- Joins a hose to the underside of a boat's deck, so that a 3 mm sensor lead can be pushed through or drawn out after the hull has been filled with foam.
- Datum: the deck's inner face, flat here, and the axis of its M12 hole. The deck is 5 mm thick. A screwed socket fills the hole and ends flush with the inner face.
- The hose is 16 mm outside and 13 mm inside. It leaves square to the deck and starts to bend about 17 mm below the datum.
- Liquid foam is poured round the joint and must not get into the hose or the hole.
- It is fitted from below while the deck is still open, and can't be reached again.
- No load beyond handling and the foam's pressure. Damp, salt air.
- 20 a year.

The joint has to seal twice, against the deck and inside the hose, and it can never be mended. So it is a flange with a stub, both glued.

The flange is 24 mm across and about 3.4 mm thick. It covers the 12 mm hole with a 6 mm ring of adhesive all round, and the hose butts against its underside.

The stub is 12.9 mm in diameter, which leaves a thin bond line in the 13 mm hose. It is 12 mm long, so it ends 15.5 mm below the deck's inner face, before the hose bends. A 0.4 mm chamfer starts it into the hose. The 10.5 mm bore leaves a 1.2 mm wall and passes the 3 mm lead freely.

Twenty a year don't pay for a mould. Printed PA12 is tough at that wall and stands damp salt air.

CAD program (CadQuery, mm):

```python
"""Stern spigot, drawn in its place in the hull, with z up from the keel: the deck's inner face is at z = 263, and the hole's axis at x = 0, y = 340."""

import cadquery as cq

WALL = 5
GLUE = 0.1
DECK_TOP = 268
DECK_SOCKET_Y = 340
CONDUIT_BORE = 13
SPIGOT_FLANGE, SPIGOT_LONG, SPIGOT_BORE = (24, 3.5), 12, 10.5
SPIGOT_SEAT = WALL + SPIGOT_FLANGE[1]  # where a hose ends, under the deck's outer face

stub = (
    cq.Workplane("XY", origin=(0, DECK_SOCKET_Y, DECK_TOP - SPIGOT_SEAT))
    .circle(CONDUIT_BORE / 2 - GLUE / 2)
    .extrude(-SPIGOT_LONG)
    .faces("<Z")
    .edges()
    .chamfer(0.4)
    .faces(">Z")
    .workplane()
    .circle(SPIGOT_FLANGE[0] / 2)
    .extrude(SPIGOT_FLANGE[1] - GLUE)
    .faces(">Z")
    .workplane()
    .hole(SPIGOT_BORE)
)

result = stub
```
